- Guides a powered cargo door as the second arm of its linkage, one above the compartment and one below. The upper one also ends the door's travel.
- Two pivots, 195.2 mm apart: one on the robot's frame, one on the door. Each turns on an 8 mm shoulder screw in a flanged plain bush of 10 mm outside diameter.
- Datum: the frame pivot, and the line between the pivots.
- Polyurethane buffers meet the upper link's edges 9 mm from that line: 140 mm out with the door shut, and 70 mm out on the other side with it open.
- Inductive switches of 8 mm sense the same link from above, centred 7.5 mm off the line, 170 and 32 mm out.
- The drive can press it on a buffer with up to 7 N m about the frame pivot.
- Needed yearly: 4,000.

Nothing stands in this arm's way, so it's a straight bar with round ends, laser-cut from 4 mm S235. The two bush seats are reamed to 10 mm in a jig, because their spacing steers the door. Zinc plating follows, with the seats masked.

The buffers fix its 18 mm width: each edge has to lie 9 mm from the centre line. Steel also suits the inductive switches, which see the edge pass 1.5 mm beyond their middle.

The hardest case is the open stop. 7 N m at the frame pivot means 36 N at the door pin, 125 mm beyond the buffer, so 4.5 N m bends the link there. In its own plane the bar has 4 x 18²/6 = 216 mm3, which gives 21 MPa. Plain mild steel is enough.

The outline is symmetrical, so the same piece serves above and below, either way up.

The model, in build123d:

```python
"""Idle link."""

import math
from build123d import *

IDLE_AT = (70, -60)
IDLE_PIN = (-125, -68)
LINK_T = 4
LINK_W = 18
PIVOT_D = 8


def holes(points, d, mode=Mode.SUBTRACT):
    """Circles in the sketch that is being drawn."""
    with Locations(*points):
        Circle(d / 2, mode=mode)


length = math.dist(IDLE_AT, IDLE_PIN)
with BuildPart() as link:
    with BuildSketch():
        SlotCenterPoint((length / 2, 0), (length, 0), LINK_W)
        holes([(0, 0), (length, 0)], PIVOT_D + 2)
    extrude(amount=LINK_T)

result = link.part
```
